- Holds a servo inside a drone's wing or tail, so that it can be changed from outside.
- Servo: 36 × 30 × 10 mm. Lugs 6 wide and 2 thick at mid-height, 12.5 mm from its middle toward the arm, 41.6 over both; screws 36 mm apart.
- Its pushrod runs in a plane 26 mm from the servo's middle. Its output, 8 mm across, has its axis 7 mm off the middle and ends 3 mm short of that plane. A plug 8 mm wide leaves the opposite end.
- Skin window: 56.6 × 44 mm. A flat 1 mm cover closes it, held by two 2.2 mm tapping screws 36 mm apart.
- A 3 mm rib stands across the plug's end, 54 mm from the pushrod's plane, and is the only support. Behind the tray it has an opening for the lead, 11 × 9 mm in the wing and 30 × 8 mm in the tail, with the longer side along the window's 44 mm.
- Depth under the cover: 14 mm.
- Pushrod force up to 75 N, along the 44 mm side, 16 mm above the servo's mid-height on the cover's side.
- 900 a year.

Everything opens toward the cover, so the tray prints on its back without support, in ASA. It measures 55 × 42 × 11.5 mm and passes the window with about 1 mm all round.

The pocket is 36.6 × 30.6 mm. A cross slot 6 mm deep carries the lugs, so the servo hangs by its lugs and stays 0.25 mm off the 1.25 mm floor. Holes of 1.7 mm take tapping screws for lugs and cover, in side walls 5.7 mm thick.

The rib holds only the end face, which is therefore solid except for a 12 mm channel for the plug. A pull of 75 N at 54 mm is 4 N·m, and over a face 42 mm wide it strains the adhesive by about 1.2 MPa in the wing. In the tail the rib's opening takes the middle out of the bond, and the strain is about 1.5 MPa. The pull also twists the face by 1.2 N·m, which adds up to 0.6 MPa of shear. At the other end a pocket 26 mm wide leaves room for the servo's output.

CAD program (build123d, mm):

```python
"""Servo tray. The origin is in the tray's middle, 26.5 mm from the pushrod's plane, at the servo's mid-height; x points to the rib and z to the cover."""

from build123d import *

PILOT = 1.7
SERVO, SERVO_AT = (36, 30, 10), (26, 7)  # its middle, from the link's plane and the output's axis
SERVO_LUG_X, SERVO_LUG, SERVO_PLUG = -12.5, (6, 2), (8, 5, 5)
TRAY = (55, 42)
TRAY_X = 26.5
TRAY_FLOOR = 1.5
COVER_SCREW = 18
HIGH = (Align.CENTER, Align.CENTER, Align.MAX)

with BuildPart() as tray:
    with Locations((0, 0, SERVO[2] / 2)):
        Box(*TRAY, SERVO[2] + TRAY_FLOOR, align=HIGH)
        with Locations((SERVO_AT[0] - TRAY_X, 0)):
            Box(SERVO[0] + 0.6, SERVO[1] + 0.6, SERVO[2] + 0.25, align=HIGH, mode=Mode.SUBTRACT)
            with Locations((SERVO_LUG_X, 0)):
                Box(SERVO_LUG[0] + 0.6, TRAY[1], (SERVO[2] + SERVO_LUG[1]) / 2, align=HIGH, mode=Mode.SUBTRACT)
                with GridLocations(0, 2 * COVER_SCREW, 1, 2):
                    Cylinder(PILOT / 2, 20, align=HIGH, mode=Mode.SUBTRACT)
        with Locations((5 - TRAY_X, 0)):
            Box(8, SERVO[1] - 4, SERVO[2], align=HIGH, mode=Mode.SUBTRACT)
        with Locations((TRAY[0] / 2, 0, 0)):
            Box(TRAY[0], SERVO_PLUG[0] + 4, SERVO[2] - 2, align=HIGH, mode=Mode.SUBTRACT)
        with GridLocations(0, 2 * COVER_SCREW, 1, 2):
            Cylinder(PILOT / 2, 20, align=HIGH, mode=Mode.SUBTRACT)

result = tray.part
```
